This part closes the open end of a U-shaped cradle and carries the reducer and motor that roll a patient platform. The roll axis is the datum. The cradle's two arms end in faces 16 mm wide and 60 mm high, centred 149 mm to the right and 129 mm to the left. The reducer sits on the axis behind the part, with a 110 mm flange, a 60 mm pilot and twelve M5 screws on a 100 mm circle. The motor, 80 mm square with a 70 mm pilot and four M6 on a 90 mm circle, sits 100 mm to the right, 10° below level. A toothed belt of fixed length joins them in front, on pulleys that begin 15 mm beyond the arms' ends. Peak roll torque is 400 N m. The platform turns in the reducer's own bearing, 35 mm behind the arms' ends, and in a second one in the cradle, 120 mm further back. It bears a patient of 1470 N, and its front edge is 213 mm ahead of the arms' ends when the ring that widens it is latched on. Per year, 120.

The plate may fill the 15 mm up to the pulleys, so it is 14 mm thick. It is milled from 6061 tooling plate in one set-up, which places the reducer's bore true to the motor's.

The belt can't be shortened, so the motor moves instead. Its pilot hole and four screw holes are slots that give 2 mm of travel along the line between the axes.

At 400 N m each of the reducer's twelve screws takes 400/(12 × 0.05) = 667 N, and the arms, 278 mm apart, take 1.4 kN each. The patient's weight comes on top. At the platform's front edge it loads the reducer with 1470 × 368/120 = 4.5 kN. That is 0.4 kN more for each of the reducer's screws, which its pilot backs up, and 4.5 × 149/278 = 2.4 kN more for the left arm, the nearer one, so an arm takes 1.44 + 2.42 = 3.9 kN at most. Two M8 screws and a dowel at each arm carry that: the 6 mm dowel alone, 10 mm deep in the plate, would press on it with 3900/(6 × 10) = 65 MPa, about a quarter of 6061-T6's yield strength.

The outline follows what it holds. It is as high as the arm at its left end, rises to 57 mm over the reducer's flange and drops to 60 mm below the axis under reducer and motor. Two M4 threads are for a belt guard.

The model, in CadQuery:

```python
"""Front plate."""

import math
import cadquery as cq

BOTH = (-1, 1)
CLEARANCE = {6: 6.6, 8: 9}
LEAD_IN = 0.5
PLAY = 0.06


def sin(angle):
    return math.sin(math.radians(angle))


def cos(angle):
    return math.cos(math.radians(angle))


def polar(r, angle):
    return r * cos(angle), r * sin(angle)


def circle_of(d, count, start=0):
    return [polar(d / 2, start + 360 * k / count) for k in range(count)]


MOTOR_PILOT = 70
MOTOR_PCD = 90
CHEEK_Y = 159
CRADLE_H = 60
CRADLE_ARM = 16
CRADLE_FRONT = 62
FRONT_T = 14
CRADLE_RIGHT, SECTOR_T = -(CHEEK_Y - 2), 20
CRADLE_LEFT = CHEEK_Y - 2 - SECTOR_T
REDUCER_PILOT = 60
BELT_CENTRES = 100
BELT_ANGLE = 190
BELT_TAKE_UP = 2
ROLL_MOTOR_AT = polar(BELT_CENTRES, BELT_ANGLE)
DOWEL_D = 6
MOTOR_HOLES = [(ROLL_MOTOR_AT[0] + y, ROLL_MOTOR_AT[1] + z) for y, z in circle_of(MOTOR_PCD, 4, 45)]
ARM_MIDDLES = (CRADLE_RIGHT + CRADLE_ARM / 2, CRADLE_LEFT - CRADLE_ARM / 2)
FRONT_SCREWS = [(y, s * 20) for y in ARM_MIDDLES for s in BOTH]
FRONT_DOWELS = [(y, 0) for y in ARM_MIDDLES]
REDUCER_SCREWS = circle_of(100, 12, 15)
GUARD_SCREWS = [(-52, -47), (40, 0)]


def make_front_plate():
    high, low, right, left = CRADLE_H / 2, -60, CRADLE_RIGHT, CRADLE_LEFT
    outline = [(right, high), (right, -40), (right + 18, low), (35, low), (85, -high), (left, -high), (left, high), (70, high), (28, 57), (-28, 57), (-70, high)]
    plate = (
        cq.Workplane("YZ", origin=(CRADLE_FRONT, 0, 0))
        .polyline(outline).close().extrude(FRONT_T)
        .edges("|X").fillet(8)
    )

    # the reducer's fitting bore with its lead-in
    plate = (
        plate.pushPoints([(0, 0)]).circle((REDUCER_PILOT + PLAY) / 2).cutBlind(FRONT_T)
        .faces("<X").edges(cq.selectors.RadiusNthSelector(-1)).chamfer(LEAD_IN)
    )

    # the motor slides to tension the belt
    pilot_d = MOTOR_PILOT + 0.2
    screw_d = CLEARANCE[6]
    plate = (
        plate.pushPoints([ROLL_MOTOR_AT]).slot2D(BELT_TAKE_UP + pilot_d, pilot_d, BELT_ANGLE).cutBlind(FRONT_T)
        .pushPoints(MOTOR_HOLES).slot2D(BELT_TAKE_UP + screw_d, screw_d, BELT_ANGLE).cutBlind(FRONT_T)
    )

    return (
        plate.pushPoints(REDUCER_SCREWS).circle(5 / 2).cutBlind(FRONT_T)
        .pushPoints(GUARD_SCREWS).circle(4 / 2).cutBlind(FRONT_T)
        .pushPoints(FRONT_SCREWS).circle(CLEARANCE[8] / 2).cutBlind(FRONT_T)
        .pushPoints(FRONT_DOWELS).circle((DOWEL_D + PLAY) / 2).cutBlind(FRONT_T)
    )


result = make_front_plate()
```
